Tablet thickness on a rotary press is set by a vertical Tr28x5 steel screw that can't turn and carries 33.6 kN downward at the rated pressing force; this part must raise and lower it by 15.2 mm, 0.625 mm for each turn of a horizontal hand-driven worm. The worm has module 3, four starts and a 20° right-hand lead angle, and its axis passes 68.6 mm from the screw's. Taking the worm's axis as zero height, a 51108 thrust bearing offers a washer of 40 mm bore and 60 mm outside with its top at -19 mm, a fixed guide ends at +25.2 mm, and the grease-packed chamber is 114 mm across; yearly need, 60.

One turn of the worm must move the screw 0.625 mm, an eighth of its 5 mm pitch. With four starts that takes 32 teeth. I make worm wheel and nut in one piece, so no joint has to pass the torque.

Both the teeth and the thread slide on steel under load, hence CuSn12. The blank is turned and threaded, and the teeth are hobbed at a 20° helix, 24 mm wide. Their tips reach 108.2 mm, 2.9 mm clear of the chamber's wall.

The nut is 48 mm long. Less its 3 mm lead-ins, 8.4 turns carry the load: 33,600 N / (8.4 x π x 25.5 x 2.5 mm²) = 20 MPa. The thread's lead angle is only 3.6°, so a steady load can't turn the wheel. The pulses of pressing can still make a greased thread creep, so the lock screw on the worm's shaft has to be tight while the press runs.

Below, a 40 mm journal centres the wheel in the bearing's washer and a 58 mm shoulder rests on it. The top ends 0.2 mm under the guide, which keeps the wheel from lifting.

The model, in FreeCAD:

```python
"""Jack wheel."""

import math
import FreeCAD as App
import Part
from FreeCAD import Vector

SEAT = 0.01  # k5 under a rolling bearing, added to the shaft


def sin(angle):
    return math.sin(math.radians(angle))


def cos(angle):
    return math.cos(math.radians(angle))


def tan(angle):
    return math.tan(math.radians(angle))


def polar(r, angle, z=0):
    return Vector(r * cos(angle), r * sin(angle), z)


LEAD_ANGLE = 20
BACKLASH = 0.4
JACK_MODULE = 3
JACK_TEETH = 32
JACK_LEAD = 5
JACK_WHEEL_W = 24
JACK_NUT_Z = (-23, 25)
JACK_NUT_PHASE = JACK_LEAD / JACK_TEETH / 2
TR_PITCH_D = 25.5
TR_CORE_D = 23
TR_ROOT_D = (22.5, 28.5)
TR_PLAY = 0.15


def outline(points):
    """A face through (x, z) in the XZ plane."""
    corners = [Vector(x, 0, z) for x, z in points]
    return Part.Face(Part.makePolygon(corners + corners[:1]))


def turn(profile):
    """Revolves (r, z) about z."""
    return outline(profile).revolve(Vector(0, 0, 0), Vector(0, 0, 1), 360)


def gear(module, teeth, width, helix, backlash=BACKLASH):
    """Involute teeth, 20 degrees, right-handed; in the middle plane, z = 0, a tooth lies on +x."""
    pitch, pressure = module * teeth / cos(helix) / 2, math.atan(tan(20) / cos(helix))
    base, root, tip = pitch * math.cos(pressure), pitch - 1.25 * module, pitch + module

    def half(r):
        a = math.acos(min(base / r, 1))
        return math.degrees(math.pi / 2 / teeth - backlash / cos(helix) / 2 / pitch + math.tan(pressure) - pressure - math.tan(a) + a)

    return toothed(teeth, root, tip, half, width, math.degrees(width * tan(helix) / pitch))


def tr_gap(d, root_d):
    """The width of the jack thread's groove at a diameter."""
    return JACK_LEAD / 2 + TR_PLAY + math.copysign(1, TR_PITCH_D - root_d) * (d - TR_PITCH_D) * tan(15)


def jack_thread(root_d, z0, z1, middle):
    """The right-handed groove that lies on +x at z = middle."""
    mouth_d = TR_PITCH_D + math.copysign(3.5, TR_PITCH_D - root_d)
    first = middle + JACK_LEAD * math.floor((z0 - middle) / JACK_LEAD - 0.4)
    turns = math.ceil((z1 - first) / JACK_LEAD + 0.4)
    section = outline([(d / 2, s * tr_gap(d, root_d) / 2) for d, s in ((root_d, -1), (mouth_d, -1), (mouth_d, 1), (root_d, 1))])
    helix = Part.makeLongHelix(JACK_LEAD, turns * JACK_LEAD, TR_PITCH_D / 2, 0)
    coil = Part.Wire(helix.Edges).makePipeShell([section.OuterWire], True, True)
    return coil.translated(Vector(0, 0, first))


def toothed(teeth, root, tip, half, width, twist):
    radii = [root + (tip - root) * k / 5 for k in range(6)]
    z = -width / 2

    def flank(points):
        curve = Part.BSplineCurve()
        curve.interpolate(points)
        return curve.toShape()

    def arc(r, start, end):
        return Part.Arc(polar(r, start, z), polar(r, (start + end) / 2, z), polar(r, end, z)).toShape()

    edges = []
    for a in [360 * k / teeth - twist / 2 for k in range(teeth)]:
        edges.append(flank([polar(r, a - half(r), z) for r in radii]))
        edges.append(arc(tip, a - half(tip), a + half(tip)))
        edges.append(flank([polar(r, a + half(r), z) for r in radii[::-1]]))
        edges.append(arc(root, a + half(root), a + 360 / teeth - half(root)))

    # The profile rises along the axis and turns with the helix
    axis = Part.Wire([Part.LineSegment(Vector(0, 0, z), Vector(0, 0, -z)).toShape()])
    guide = Part.makeHelix(width * 360 / twist, width, tip).translated(Vector(0, 0, z))
    pipe = Part.BRepOffsetAPI.MakePipeShell(axis)
    pipe.setAuxiliarySpine(Part.Wire(guide.Edges), True, False)
    pipe.add(Part.Wire(edges))
    pipe.build()
    pipe.makeSolid()
    return pipe.shape()


z0, z1 = JACK_NUT_Z
edge = 0.5
lead = 3
seat_r, collar_r, hub_r, core_r = (40 + SEAT) / 2, 58 / 2, 50 / 2, TR_CORE_D / 2
collar_z = -JACK_WHEEL_W / 2 + 1

hub = turn([
    (0, z0),
    (seat_r - edge, z0),
    (seat_r, z0 + edge),
    (seat_r, -19),
    (collar_r - edge, -19),
    (collar_r, -19 + edge),
    (collar_r, collar_z),
    (hub_r, collar_z),
    (hub_r, z1 - edge),
    (hub_r - edge, z1),
    (0, z1),
])
bore = turn([
    (0, z0),
    (core_r + lead, z0),
    (core_r, z0 + lead),
    (core_r, z1 - lead),
    (core_r + lead, z1),
    (0, z1),
])

wheel = hub.fuse(gear(JACK_MODULE, JACK_TEETH, JACK_WHEEL_W, LEAD_ANGLE))
wheel = wheel.cut(bore)
wheel = wheel.cut(jack_thread(TR_ROOT_D[1], z0, z1, JACK_NUT_PHASE))

result = wheel
Part.show(result)
```
